- Job: one of two slanted links that hold a delivery vehicle's rigid axle sideways and stop it from twisting.
- It joins two round steel eyes, 42 mm outside and 40 mm wide, which hold elastic bushes. Both eye axes lie across the vehicle.
- Datum: the middle of the axle's eye. The frame's eye is 315 mm away square to the eye axes, and 108 mm to the side.
- Load: 6.9 kN along the link, push or pull, when the axle slides sideways into a kerb.
- The axle moves 70 mm up and down.
- Stones, water and salt.
- Two per axle and four per vehicle, so 800 a year.

A link that only pushes and pulls can be a plain tube: 20 × 20 × 2 mm in S235, welded to both eyes.

Because the tube runs at a slant, it would reach the eye's surface about 7 mm off the middle if it were aimed at the eye's centre. I therefore shift its line 7 mm at each eye. Its foot then lands within about 1 mm of the middle, with room for weld on both sides. The slant becomes 21.2°.

The shift has a price: the force runs about 5.7 mm beside the tube's axis. At 6.9 kN that adds 54 MPa of bending to 50 MPa of direct stress. Elastic buckling would need more than 100 kN.

The tube is sawn to 308 mm. A 42 mm hole saw, set at the same slant, copes both ends to fit the eyes. Powder coat follows after welding.

The model, in build123d:

```python
"""Lateral rod. The origin is the middle of the tube's sawn end at the axle, and z runs along the tube; the middle of the axle's eye lies at x = 6.5, z = -12.5."""

from math import atan2, cos, degrees, hypot, radians, sin, tan
from build123d import *

WHEELBASE = 1055
DECK_Z = 570
TUBE = 40
TUBE_WALL = 2
ANGLE_T = 4
FRAME_TOP = DECK_Z - ANGLE_T
POST_Y = (330, WHEELBASE - 330)
POST_L = POST_Y[1] - POST_Y[0] - TUBE
POST_Z0 = FRAME_TOP - TUBE - POST_L
LOW_Z = POST_Z0 + TUBE / 2
ARM_X, ROD_X, ROD_SHIFT = 168, 60, 7
EYE_Y, EYE_Z, PIVOT_Y = -35, 134, 275
LINK_L = hypot(PIVOT_Y - EYE_Y, LOW_Z - EYE_Z)
ROD_SPLAY = degrees(atan2(ARM_X - ROD_X + 2 * ROD_SHIFT, LINK_L))
ROD_TUBE = 20
EYE_D = 42
Z = Vector(0, 0, 1)


def slope(angle):
    return tan(radians(angle))


def rod(d, start, way, length):
    return Solid.make_cylinder(d / 2, length, Plane(start, z_dir=way))


ROD_RUN = LINK_L / cos(radians(ROD_SPLAY))
ROD_L, ROD_AXIS = ROD_RUN - 30, Vector(cos(radians(ROD_SPLAY)), 0, sin(radians(ROD_SPLAY)))
ROD_COPES = [(EYE_D, tuple(Z * z - ROD_AXIS * 30), tuple(ROD_AXIS), 60) for z in (-15, ROD_RUN - 15)]
size = ROD_TUBE
wall = TUBE_WALL
length = ROD_L
mitres = (0, 0)
holes = ROD_COPES

with BuildPart() as tube:
    with BuildSketch(Plane.XY.offset(-size)):
        RectangleRounded(size, size, 1.5 * wall)
        RectangleRounded(size - 2 * wall, size - 2 * wall, 0.5 * wall, mode=Mode.SUBTRACT)
    extrude(amount=length + 2 * size)
    for z, mitre, keep in zip((0, length), mitres, (Keep.TOP, Keep.BOTTOM)):
        split(bisect_by=Plane((0, 0, z), z_dir=(-slope(mitre), 0, 1)), keep=keep)
    for hole in holes:
        add(rod(*hole), mode=Mode.SUBTRACT)

result = tube.part
```
